- A robot's harness passes up through the middle of its turning base. This part keeps the gear grease away from it and stands still while the turret turns round it, ±150° at up to 100°/s.
- Datum: the seat face in the base. Below it is a 90 mm bore, 18 mm deep, which then narrows to 82. Four M6 threads lie on a 106 mm circle. A 6 mm grease drain opens in the seat face, 65 mm from the axis.
- Round it: a room 138 across up to 10 mm above the seat, then a turning sleeve of 102 bore, then a turning gear of 94 bore from 149 to 175.
- A lip seal for a 90 mm shaft runs at 183 to 195. The turret's deck, with a 94 hole, ends at 208, and the part must stand above it.
- A connector 66 mm across must pass with a 12 mm lead beside it.
- 1,000 needed yearly.

The seal sets the outside at 90 mm. The connector and lead need 78 mm, so I bore it to 82, which also matches the hole below and leaves no step to catch a plug. The wall is 4 mm.

It is turned from C45 and ground on the outside, because the lip needs a smooth, round track.

A flange 122 across and 5 thick takes four screws and ends 1 mm short of the drain hole. With low button heads of 3.3 mm the stack is 8.3 high, inside the 10 mm that the turning sleeve leaves. Below the flange a spigot of 89.88 centres the tube. It is 17.5 long in an 18 deep bore, so only the flange seats and the tube stands square. Sealant goes under the flange, or grease would creep past the spigot to the cables.

The top ends 225 above the seat, 17 clear of the deck. Both ends of the bore have broken edges where the cables run over them.

The turret brings the seal down over the top end, lip first. A plain 0.8 mm chamfer would leave the end 88.4 across, which can catch and fold the lip; a seal for a 90 mm shaft wants about 85.3. So the top 6 mm taper to 85.2 across, at 22°, with the taper's edges rounded. The taper starts 24 above the seal and leaves 1.6 of wall at the rim.

CAD program (FreeCAD, mm):

```python
"""Cable tube. z runs up from the underside of the robot's base, so the brief's seat face is z = 295."""

import FreeCAD as App
import Part
from FreeCAD import Vector

LEAD = 0.8
EASY_LARGE = 0.12  # a spigot is so much under size
CLEAR = {3: 3.4, 4: 4.5, 5: 5.5, 6: 6.6, 8: 9, 10: 11, 12: 14, 16: 17.5, 20: 22}
J1_SEAT = 295
CABLE_TUBE, TUBE_FLANGE, TUBE_FLANGE_BOLTS = (90, 82, 277, 520), (122, 5), (53, 4)  # outside, bore, from, to; outside, thickness
TUBE_RELIEF = 0.5  # the tube seats on its flange alone, and its spigot ends so far above the floor of the base's bore
TUBE_TAPER = (85.2, 6, 0.8)  # the seal's lip slides over it onto the tube: diameter at the top, length, radius of its edges

(d, inside, start, top), (tip, long, soft) = CABLE_TUBE, TUBE_TAPER
start += TUBE_RELIEF
spigot, rim, hole = (d - EASY_LARGE) / 2, TUBE_FLANGE[0] / 2, inside / 2
flange_top = J1_SEAT + TUBE_FLANGE[1]

# Half section; edges are broken
points = [
    (hole + LEAD, start),
    (spigot - LEAD, start),
    (spigot, start + LEAD),
    (spigot, J1_SEAT),
    (rim - LEAD, J1_SEAT),
    (rim, J1_SEAT + LEAD),
    (rim, flange_top - LEAD),
    (rim - LEAD, flange_top),
    (d / 2, flange_top),
    (d / 2, top - long),
    (tip / 2, top),
    (hole + LEAD, top),
    (hole, top - LEAD),
    (hole, start + LEAD),
]
section = Part.Face(Part.makePolygon([Vector(x, 0, z) for x, z in points + points[:1]]))
tube = section.revolve(Vector(0, 0, 0), Vector(0, 0, 1), 360)

taper_ends = [(d / 2, top - long), (tip / 2, top)]
taper_edges = [
    e for e in tube.Edges
    if isinstance(e.Curve, Part.Circle)
    and any(abs(e.Curve.Radius - r) < 1e-4 and abs(e.Curve.Center.z - z) < 1e-4 for r, z in taper_ends)
]
tube = tube.makeFillet(soft, taper_edges)

radius, count = TUBE_FLANGE_BOLTS
bolt = Part.makeCylinder(CLEAR[6] / 2, TUBE_FLANGE[1], Vector(radius, 0, J1_SEAT))
for k in range(count):
    tube = tube.cut(bolt.rotated(Vector(0, 0, 0), Vector(0, 0, 1), 360 * k / count))

result = tube
Part.show(result)
```
